Wanted: the front cover of a server's media module, 30,000 a year. It frames two sockets and the mouth of a drive bay, and technicians pull the module out by it. Datum: x from the centreline, y = 0 at the side rails' front ends, z = 0 on the cage below. Millimetres.

- Room: 160 wide, z 0 to 21.4.
- Seat: steel flanges on y = 2.5, with M2 threads at x -66, 0 and 66, z 16.2.
- Socket shells end at y 8.5, centred on z 16.9: 13.1 x 5.7 at x -34; 16.7 x 5.4, one corner bevelled, at x 38.8.
- Drive: 128 x 9.5, entering between z 1.4 and 11.4. Steel guides start at y -4.6, inner faces x ±64.5.
- Side rails: outer faces x ±79. Their bottom flanges have their undersides at z 1.2 from x ±66.5 outward, and step down inboard to runners, z 0.3 to 1.2, that end at x ±60.
- A blank closes the same mouth, flush; its lower spring fingers must reach the cage between x -53.5 and 53.5, and its keys beside them, out to x ±59 and down to z 0, must pass too.
- Pull: 50 N, possibly all at one end.
- Flame rating UL 94 V-0.

PC-ABS meets the flame rating in a grade listed V-0 at 0.8 mm or thinner, as the bosses' walls are only 0.95 mm and the tongues under the rails thin to 0.87 mm at their rear ends. Injection moulding suits a cover with this many openings. The face is 1.5 mm thick with a 1.2 mm rim.

Three counterbored bosses bear on the flanges, so the screws go in from the front. With all 50 N at one end, x 79.5, the cover levers on its middle boss, and the screw at x 66 takes 50 x 79.5 / 66 = 60.2 N. Its M2 head is 4 mm across over a 2.6 mm hole, so the plastic under it sees 60.2 / 7.26 = 8.3 MPa. The middle hole is 2.2 mm and centres the cover; the outer ones are 2.6 mm for moulding tolerance.

The drive mouth is 128.4 x 10 mm, with a 30 degree funnel that leads a drive in and gives the blank a seat. Behind it, ribs run back to the guides and cover their front edges. Between two toes the mouth is open to the lower edge, so that the blank's fingers reach the cage.

The socket openings clear the shells by 0.4 mm all round.

CAD program (CadQuery, mm):

```python
"""Bezel."""

import math

import cadquery as cq

DRAFT = 1
HALF_WIDTH = 79
BASE = 1.2
TOP = 21.4
RUNNER_X = 60
FASCIA_Y = 2.5
DECK = 12.7
DECK_FRONT = -4.6
CATCH_Z = 7.4
USB_X, USB_MOUTH = -34, (12.5, 5.12)  # USB 2.0 type A receptacle
VIDEO_X, VIDEO_MOUTH = 38.8, (16.1, 4.8)  # DisplayPort receptacle
BODY_HEIGHT = 8.2
PORT_Z = DECK + 0.1 + BODY_HEIGHT / 2  # height of the sockets' axes
SHELL_WALL = 0.3
VIDEO_KEY = 1.3
FACE_Y, FACE_WALL, RIM, ROOT_R = 8.5, 1.5, 1.2, 0.5
PAD, PAD_TOP, PAD_REAR = 0.5, 16.5, 0.2
BEZEL_TONGUE_X, BEZEL_TONGUE_Y = 68, -16.5
MOUTH, SLOT_Z, SLOT_HEIGHT, FUNNEL, PLAY = 128.4, 6.4, 10, 30, 0.2  # drive slot; its funnel leads a drive in and seats the blank
RIB, GUIDE_RIB = 1.1, 8  # thickness of the bosses' ribs; height of the ribs that lead on to the guides
PORT_PLAY = 0.4  # round the shells
BOSS_X, BOSS_Z, BOSS_D, COUNTERBORE, BOSS_FLOOR = (-66, 0, 66), 16.2, 6.4, 4.4, 1.5  # the bezel is screwed on from the front
BOSS_HOLES = (2.6, 2.2, 2.6)  # the close one centres the bezel
ARM_ROOT = FACE_Y - FACE_WALL
SLOT_BOTTOM, SLOT_TOP = SLOT_Z - SLOT_HEIGHT / 2, SLOT_Z + SLOT_HEIGHT / 2
wide, depth = HALF_WIDTH + PAD, FACE_Y - FASCIA_Y


def across(y, x=0, z=0):
    """A workplane across the bezel; sketches on it are extruded toward the rear."""
    return cq.Workplane("XZ", origin=(x, y, z))


def rim(inset=0.0):
    """Corners of the bezel's outline, moved in by inset."""
    bevel = inset * math.tan(math.radians(22.5))
    half = [
        (wide - inset, inset),
        (wide - inset, PAD_TOP - bevel),
        (HALF_WIDTH - inset, PAD_TOP + PAD - bevel),
        (HALF_WIDTH - inset, TOP - inset),
    ]
    return half + [(-x, z) for x, z in reversed(half)]


def slot(grow=0.0):
    """The drive's mouth. Between two toes it is open to the bezel's lower edge."""
    half = [
        (MOUTH / 2 + grow, SLOT_TOP + grow),
        (MOUTH / 2 + grow, SLOT_BOTTOM - grow),
        (RUNNER_X + grow, SLOT_BOTTOM - grow),
        (RUNNER_X + grow, -RIM - grow),
    ]
    return [(-x, z) for x, z in half] + half[::-1]


def loft_forward(y, length, start, end):
    """A solid from the outline start at y to the outline end, length further forward."""
    return (
        across(y)
        .polyline(start).close()
        .workplane(offset=-length)
        .polyline(end).close()
        .loft(ruled=True)
    )


def bars(y, x, z, width, height, length, taper=0):
    """A pair of bars, one on each side, that run from y toward the rear."""
    return across(y).pushPoints([(-x, z), (x, z)]).rect(width, height).extrude(length, taper=taper)


draft = math.tan(math.radians(DRAFT))
bezel = loft_forward(FASCIA_Y, depth, rim(), rim(depth * draft))
bezel = bezel.faces(">Y").edges().chamfer(0.3)
cavity = depth - FACE_WALL
bezel = bezel.cut(loft_forward(FASCIA_Y, cavity, rim(RIM), rim(RIM + cavity * draft)))
bezel = bezel.faces("|Y").faces(">Y[-2]").edges().fillet(ROOT_R)

# openings
bezel = bezel.cut(across(FACE_Y).polyline(slot()).close().extrude(depth))
bezel = bezel.cut(
    across(FACE_Y, USB_X, PORT_Z).rect(*USB_MOUTH).offset2D(SHELL_WALL + PORT_PLAY).extrude(depth)
)
# the video one is keyed by a bevelled corner
w, h = VIDEO_MOUTH[0] / 2, VIDEO_MOUTH[1] / 2
bezel = bezel.cut(
    across(FACE_Y, VIDEO_X, PORT_Z)
    .polyline([(-w, -h), (w, -h), (w, h), (-w + VIDEO_KEY, h), (-w, h - VIDEO_KEY)])
    .close()
    .offset2D(SHELL_WALL + PORT_PLAY)
    .extrude(depth)
)
funnel = FACE_WALL * math.tan(math.radians(FUNNEL))
bezel = bezel.cut(loft_forward(ARM_ROOT, FACE_WALL, slot(), slot(funnel)))

# end wall, back to the rail
bezel = bezel.union(bars(FASCIA_Y, wide - RIM / 2, PAD_TOP / 2, RIM, PAD_TOP, FASCIA_Y - PAD_REAR))
# tongue under the rail
bezel = bezel.union(
    bars(FASCIA_Y, (wide + BEZEL_TONGUE_X) / 2, BASE / 2, wide - BEZEL_TONGUE_X, BASE,
         FASCIA_Y - BEZEL_TONGUE_Y, DRAFT / 2)
)
# the toe leads on to the rail's runner, which takes a push on the blank
bezel = bezel.union(
    bars(ARM_ROOT, (RUNNER_X + BEZEL_TONGUE_X) / 2, SLOT_BOTTOM - RIB / 2, BEZEL_TONGUE_X - RUNNER_X, RIB,
         ARM_ROOT - PAD_REAR, DRAFT / 2)
)
# the rib leads on to the steel guide, whose edge it covers
bezel = bezel.union(
    bars(ARM_ROOT, (MOUTH + RIM) / 2, CATCH_Z, RIM, GUIDE_RIB, ARM_ROOT - DECK_FRONT - PLAY, DRAFT / 2)
)

# Counterbored bosses that bear on the steel flanges, each tied to the rim by a rib
rib_height = TOP - RIM / 2 - BOSS_Z
bezel = bezel.union(
    across(ARM_ROOT)
    .pushPoints([(x, BOSS_Z + rib_height / 2) for x in BOSS_X])
    .rect(RIB, rib_height)
    .extrude(depth - FACE_WALL, taper=DRAFT / 2)
)
bosses = [(x, BOSS_Z) for x in BOSS_X]
bezel = bezel.union(
    across(ARM_ROOT).pushPoints(bosses).circle(BOSS_D / 2).extrude(depth - FACE_WALL, taper=DRAFT)
)
bore_depth = depth - BOSS_FLOOR
bore_radius = COUNTERBORE / 2 + bore_depth * math.tan(math.radians(DRAFT / 2))  # at the face
bezel = bezel.cut(
    across(FACE_Y).pushPoints(bosses).circle(bore_radius).extrude(bore_depth, taper=DRAFT / 2)
)
for x, d in zip(BOSS_X, BOSS_HOLES):
    bezel = bezel.cut(across(FASCIA_Y + BOSS_FLOOR, x, BOSS_Z).circle(d / 2).extrude(BOSS_FLOOR))

result = bezel
```
